This bar ties the two side rails of a hand truck together near mid-height. When the truck is laid down as a cart, it also carries any load too narrow to rest on the rails.

The rails are channels that face each other. Measured from the truck's middle, their floors are at ±145.5 mm and their open edges at ±127.5. Each channel is 27 mm wide inside, between a front and a rear flange 4 mm thick. Each flange has one 4.1 mm hole at ±138.5, for a 4 mm blind rivet with a grip of 4.5 to 6.5 mm. The bar can't be welded in.

Worst case: the cart's whole 300 kg, 2.9 kN, at the middle of the bar, pressing toward the rear flanges. It works outdoors. Yearly need: 20,000.

A hollow extrusion in 6063-T6, sawn to 289.8 mm, slips into both channels with 0.6 mm left at each floor. It is 26.6 mm deep, so it has 0.2 mm a side between the flanges. A load therefore soon bears on the rear flanges over 17 mm at each end, and the rivets mainly hold the frame together.

The wall is 2 mm. With the 4 mm flange that makes a grip of 6 mm, inside the rivet's range, and the hollow leaves room for the rivet's blind end. The bar is 54 mm high.

Bending, with the load at the middle of the 277 mm between rivets: 2,943 × 277 / 4 = 204 Nm. The section modulus is about 2,620 mm³, so the stress is 78 MPa, well below the alloy's yield.

Four rivet holes are drilled in a jig, and anodising protects the bar outdoors.

The part in FreeCAD (millimetres):

```python
"""Middle crossbar."""

import FreeCAD as App
import Part
from FreeCAD import Vector

RAIL_X = 152.5
RAIL_D = 35
FLANGE, WEB_BACK = 4, 7  # WEB_BACK: the channel's floor, from the outer face
CHANNEL = RAIL_D - 2 * FLANGE
BAR_H, BAR_D, BAR_WALL, BAR_END = 54, CHANNEL - 0.4, 2, RAIL_X - WEB_BACK - 0.6
RIVET_X = 138.5
RIVET_HOLE = 4.1

rivet_heights = [0]


def rounded_bar(depth, height, radius):
    box = Part.makeBox(
        2 * BAR_END, depth, height, Vector(-BAR_END, -depth / 2, -height / 2)
    )
    long_edges = [e for e in box.Edges if e.BoundBox.XLength > BAR_END]
    return box.makeFillet(radius, long_edges)


bore = rounded_bar(BAR_D - 2 * BAR_WALL, BAR_H - 2 * BAR_WALL, 4 - BAR_WALL)

rivet_holes = [
    Part.makeCylinder(
        RIVET_HOLE / 2, 2 * BAR_D, Vector(s * RIVET_X, -BAR_D, z), Vector(0, 1, 0)
    )
    for s in (-1, 1)
    for z in rivet_heights
]

bar = rounded_bar(BAR_D, BAR_H, 4).cut(bore).cut(rivet_holes)

result = bar
Part.show(result)
```
